Needed: the top bearing of a door leaf, 240 a year, one design for both hands. It turns in a 45 mm bore in a wooden lintel, 95 deep, whose underside is 3 mm above the leaf. Datum: the bore's axis at the leaf's top, with x away from the leaf and y up.

The part is let into the edge of a 32 mm plank. The seat runs from (−33, 0) to (−25, −198), where a step supports it from below; the corner there has a 7 mm radius. Two 10 mm dowels stand 25 proud of the seat at y −70 and −160. A U strap, 34 wide and 32 inside, pulls it to the plank at y −49. The strap's bend reaches x 15, and its 5 mm nail passes at x −11. On right leaves a second strap sits at y −179 and reaches x 8.

The worst side load is 700 N, away from the leaf, midway along the length that stands in the bore. The leaves must not lean more than 2 mm in their bores. Rain reaches it.

A lean under 2 mm in a 45 bore asks for a pin thicker than the plank, so I make it 42 across. That leaves 1.5 mm a side. It stands 85 high, which is 82 into the bore, with a 3 mm chamfer to find the hole.

The tail is 32 thick for most of its length and swells to 42 at the shoulder. Under each strap it has a parallel land 38 long, so a 34 mm strap lies flat, and its outer edge is half round to fit the bend.

The load gives 700 N × 44 mm = 31 N m at the shoulder, about 4 MPa in the pin. At the strap it is 65 N m and still under 10 MPa. Acacia takes that easily and wears well, if the grain runs straight from pin to tail.

The tail is routed from both sides, with a 7 mm radius at its inner foot, and the pin is then turned. Dowel holes are 26 deep. It is left unpainted.

The model, in CadQuery:

```python
"""Pivot. The pin's axis is Y, and the origin lies in its shoulder."""

import cadquery as cq

THICK = 32
TOP = 1635
CORNER_R = 7  # the seat's inside corner keeps the router's radius, and the tail's foot is rounded to fit it
DOWEL_D = 10
DOWEL_DEPTH = 26
AXIS = 405
PIN_D, PIN_TOP, PIN_CHAMFER = 42, 1720, 3  # turns in a 45 hole in the lintel, which lies 3 above the leaf and keeps the leaf from lifting out of its lower bearing
TAIL_FOOT = 1437
SEAT_TOP, SEAT_FOOT = 372, 380
TAIL_EDGE, FOOT_EDGE = 420, 413
TAIL_DOWELS = (1475, 1565)
STRAP_W = 34
TOP_STRAP = 1586
LAND = STRAP_W + 4
TAIL_ROWS = [  # height, outer edge, thickness; parallel where a strap lies
    (TAIL_FOOT, FOOT_EDGE, THICK),
    (TAIL_FOOT + LAND, FOOT_EDGE, THICK),
    (TOP_STRAP - LAND / 2, TAIL_EDGE, THICK),
    (TOP_STRAP + LAND / 2, TAIL_EDGE, THICK),
    (TOP, AXIS + PIN_D / 2, PIN_D),
]
STRAP_NAIL = (5, 50, 13, 3, 5)


def seat_x(y):
    return SEAT_FOOT + (SEAT_TOP - SEAT_FOOT) * (y - TAIL_FOOT) / (TOP - TAIL_FOOT)


TAIL_NAIL = 26


def tail_outline(edge):
    """The pivot's seat, which is also the inner side of its tail."""
    corners = [(SEAT_FOOT, TAIL_FOOT), (edge, TAIL_FOOT), (edge, TOP), (SEAT_TOP, TOP)]
    return (
        cq.Workplane("XY", origin=(-AXIS, -TOP, -PIN_D))
        .polyline(corners)
        .close()
        .extrude(2 * PIN_D)
        .edges(cq.selectors.NearestToPointSelector((SEAT_FOOT - AXIS, TAIL_FOOT - TOP, 0)))
        .fillet(CORNER_R)
    )


def half_round(y, inner, edge, thick):
    """The section of a board whose outer edge is half round."""
    centre = edge - thick / 2
    return (
        cq.Workplane("XZ", origin=(0, y, 0))
        .moveTo(centre, thick / 2)
        .lineTo(inner, thick / 2)
        .lineTo(inner, -thick / 2)
        .lineTo(centre, -thick / 2)
        .threePointArc((edge, 0), (centre, thick / 2))
        .wire()
        .val()
    )


sections = [half_round(y - TOP, SEAT_TOP - AXIS - 1, edge - AXIS, thick) for y, edge, thick in TAIL_ROWS]
pivot = cq.Workplane(obj=cq.Solid.makeLoft(sections, True)).intersect(tail_outline(AXIS + PIN_D))

pin = cq.Workplane("XZ").circle(PIN_D / 2).extrude(TOP - PIN_TOP)
pivot = pivot.union(pin).faces(">Y").edges().chamfer(PIN_CHAMFER)

nail = (
    cq.Workplane("XY", origin=(TAIL_EDGE - TAIL_NAIL - AXIS, TOP_STRAP - TOP, THICK))
    .circle(STRAP_NAIL[4] / 2)
    .extrude(-2 * THICK)
)
pivot = pivot.cut(nail)

for y in TAIL_DOWELS:
    # from the bottom of the hole out through the sloping seat
    dowel = (
        cq.Workplane("YZ", origin=(seat_x(y) - AXIS + DOWEL_DEPTH, y - TOP, 0))
        .circle(DOWEL_D / 2)
        .extrude(-2 * DOWEL_DEPTH)
    )
    pivot = pivot.cut(dowel)

result = pivot
```
